A robot's chest is a box frame, and each arm's first motor sits in one of its walls. This part is that wall. The datum is the shoulder axis at the wall's outer face.

- Joint motor: 68 mm body passing inward, 90 mm flange on the outer face, eight M3 screws on an 84 mm circle, at 30° and 60° in each quadrant.
- Floor plate: 196 mm below; M6 screws at −34, 0 and 34 mm fore and aft.
- Top beam: 111 mm above; M5 screws at ±30 mm.
- Front and rear panels: at ±48 mm; M4 screws 85 mm above and 80 and 175 mm below.
- All frame screws lie 7 mm inward of the outer face.
- Load: 85 Nm about the shoulder axis, and 85 Nm tilting the flange.
- Low mass matters, as the waist lifts it.
- 10 a year.

Every neighbour except the motor meets this wall at an edge. A 14 mm plate takes M6 threads in its edges, with the screws on its middle plane, and saves all brackets. It is milled from 6061-T6, 307 × 96 mm.

The width leaves 3 mm round the 90 mm flange. The weakest place is beside the 68 mm bore, where 28 mm of width remain. Held at floor and beam, the plate sees 85 × 196/307 = 54 Nm there, or 54,000 / (28 × 14²/6) = 59 MPa. That leaves room to lighten the rest.

Two windows, 112 × 60 and 34 × 60 mm, leave rails 18 mm wide. Those hold four of the panels' six threads, 11 mm deep. Below the lower window 26 mm stay solid for the M6 threads, which are 18 mm deep.

The part in build123d (millimetres):

```python
"""Chest side. Carries a shoulder pitch module; x points down from its axis."""

import math
from dataclasses import dataclass
from build123d import *

ROLL_Z = 747
SHOULDER_Z = 1065
BEARINGS = {"6804": (20, 32, 7, 23.8), "6806": (30, 42, 7, 33.8), "6005": (25, 47, 12, 32)}  # bore, outside, width, outside of the inner ring
SLIP = 0.04
LEAD_IN = 0.5


@dataclass(frozen=True)
class Plug:
    """A keyed two-pole power plug (Amass XT) with its right-angle sockets."""
    name: str
    pitch: float
    height: float
    hole: float
    inlet: float  # from a socket's pins to its mouth
    outlet: float
    length: float  # that a mated plug stands out of its socket
    core_d: float


XT30 = Plug("XT30", pitch=5, height=5.2, hole=1.9, inlet=13.1, outlet=14.1, length=7, core_d=2.1)  # 15 A on 1.5 mm2; its 10.2 x 5.2 pass a bore of 12


@dataclass(frozen=True)
class Module:
    """A hollow joint module. Its axis is z; z = 0 is the output face, and the motor lies below it."""
    name: str
    size: int  # strain wave unit, SHG-2SO pattern
    ratio: int
    od: float
    out_d: float
    ring_pcd: float
    out_pcd: float
    flex_d: float
    gear_len: float
    stator_len: float
    ring_len: float = 15
    screw: int = 3
    lengths: tuple = (20, 30, 16)  # of the screws for ring, mounting and output
    hub_t: float = 3
    flange_t: float = 6
    pilot_d: float = 40
    body_d: float = 68
    slip: float = SLIP  # of the body in its seat
    stator_d: float = 56
    gap_d: float = 36
    bearing: str = "6804"
    tube_d: float = 14
    rear: str = "Arm"  # modules of one rear share shield, brake, encoders, board and cap
    shield_screw: int = 3
    brake_d: float = 41
    brake_len: float = 9
    post_r: float = 25
    board_d: float = 61
    board_hole: float = 14
    board_room: float = 8
    disc_d: float = 26  # of the output's encoder
    plug: Plug = XT30
    plug_y: float = -4.5
    signal_y: float = 8.2
    outlet_x: float = 27  # behind the mated plug its cores bend into the tube at three diameters
    tube_spots: tuple = ((-3.2, -0.5), (-0.5, -2), (0, 1.2))  # where the outlet's three cores turn into the cable tube
    notch: float = 26.4  # in the cap, for the inlet's plugs
    lead_pitch: float = 8.4  # of the motor's three wires
    lead_d: float = 2.3
    lead_hole: float = 1.45
    cable_d: float = 5  # of the whole harness

    journal = property(lambda m: BEARINGS[m.bearing][0])
    seat_d = property(lambda m: BEARINGS[m.bearing][1])
    bearing_w = property(lambda m: BEARINGS[m.bearing][2])
    shaft_bore = property(lambda m: m.tube_d + 1.5)
    flat_r = property(lambda m: m.journal / 2 - 1)  # on the shaft's tail
    lead_r = property(lambda m: m.post_r - 0.5)
    nose_d = property(lambda m: m.flex_d - 3)
    shield_r = property(lambda m: (m.body_d + m.stator_d) / 4)
    # Heights along the axis, from the output face down.
    wave_z = property(lambda m: -m.hub_t - 3.5)
    gear_z = property(lambda m: -m.hub_t - m.gear_len)
    ring_z = property(lambda m: m.gear_z + m.ring_len)
    seat_z = property(lambda m: m.gear_z - m.flange_t)
    bearing_z = property(lambda m: m.gear_z + 3)
    seal_z = property(lambda m: m.bearing_z + WASHER_FITTED + 2)
    stator_z = property(lambda m: m.gear_z - 6)
    end_z = property(lambda m: m.stator_z - m.stator_len - 3)
    brake_z = property(lambda m: m.end_z - SHIELD_T)
    step_z = property(lambda m: m.brake_z - 2)  # where the rear journal ends
    encoder_z = property(lambda m: m.brake_z - m.brake_len - 1)
    tail_z = property(lambda m: m.encoder_z - 1)
    board_z = property(lambda m: m.encoder_z - ENCODER_T - 3)
    post_len = property(lambda m: m.brake_z - BRAKE_EAR - m.board_z)
    top_z = property(lambda m: m.board_z - BOARD_T)
    cable_z = property(lambda m: m.top_z - m.plug.height / 2)


SHIELD_T = 7
BRAKE_EAR = 3
ENCODER_T = 3
BOARD_T = 1.6
SHOULDER_M = Module("Shoulder", 20, 120, od=90, out_d=70, ring_pcd=84, out_pcd=62, flex_d=51, gear_len=29, stator_len=24)
WASHER_FITTED = 1.3
MOUNT_ANGLES = [a + 90 * k for k in range(4) for a in (30, 60)]
CHEEK_H = 110
PLATE_T = 12
CHEST_Z = ROLL_Z + CHEEK_H + PLATE_T
SIDE_T = 14
SIDE_Y = 48
SIDE_BOLTS = (-34, 0, 34)
BEAM_Z = 1176
BEAM_BOLTS = (-30, 30)
PANEL_SCREWS = (890, 985, 1150)
DOWN = (Align.CENTER, Align.CENTER, Align.MAX)
X, Y, Z = Vector(1, 0, 0), Vector(0, 1, 0), Vector(0, 0, 1)


def spot(point, way, across=None):
    """A place at the point, whose z points this way."""
    return Plane(point, x_dir=across, z_dir=way).location


def circle_of(pcd, angles, z=0, way=Z):
    return [spot((pcd / 2 * math.cos(math.radians(a)), pcd / 2 * math.sin(math.radians(a)), z), way) for a in angles]


def holes(places, d, depth):
    """Holes that go in against each place's z."""
    with Locations(*places):
        Cylinder(d / 2, depth, align=DOWN, mode=Mode.SUBTRACT)


def seat(place, d, depth):
    """A bore with a lead-in."""
    holes([place], d, depth)
    with Locations(place):
        Cone(d / 2, d / 2 + LEAD_IN, LEAD_IN, align=DOWN, mode=Mode.SUBTRACT)


def module_seat(m, thickness):
    """The bore and tapped holes by which a plate below z = 0 carries a module."""
    seat(Pos(), m.body_d, thickness)
    holes(circle_of(m.ring_pcd, MOUNT_ANGLES), m.screw, thickness)


foot, top = SHOULDER_Z - CHEST_Z, SHOULDER_Z - BEAM_Z
with BuildPart() as side:
    with BuildSketch():
        with Locations(((foot + top) / 2, 0)):
            Rectangle(foot - top, 2 * SIDE_Y)
        with Locations((114, 0)):
            RectangleRounded(112, 60, 16, mode=Mode.SUBTRACT)
        with Locations((-73, 0)):
            RectangleRounded(34, 60, 16, mode=Mode.SUBTRACT)
    extrude(amount=-SIDE_T)
    module_seat(SHOULDER_M, SIDE_T)
    holes([spot((foot, y, -SIDE_T / 2), X) for y in SIDE_BOLTS], 6, 18)
    holes([spot((top, y, -SIDE_T / 2), -X) for y in BEAM_BOLTS], 5, 16)
    holes([spot((SHOULDER_Z - z, s * SIDE_Y, -SIDE_T / 2), s * Y) for z in PANEL_SCREWS for s in (-1, 1)], 4, 11)

result = side.part
```
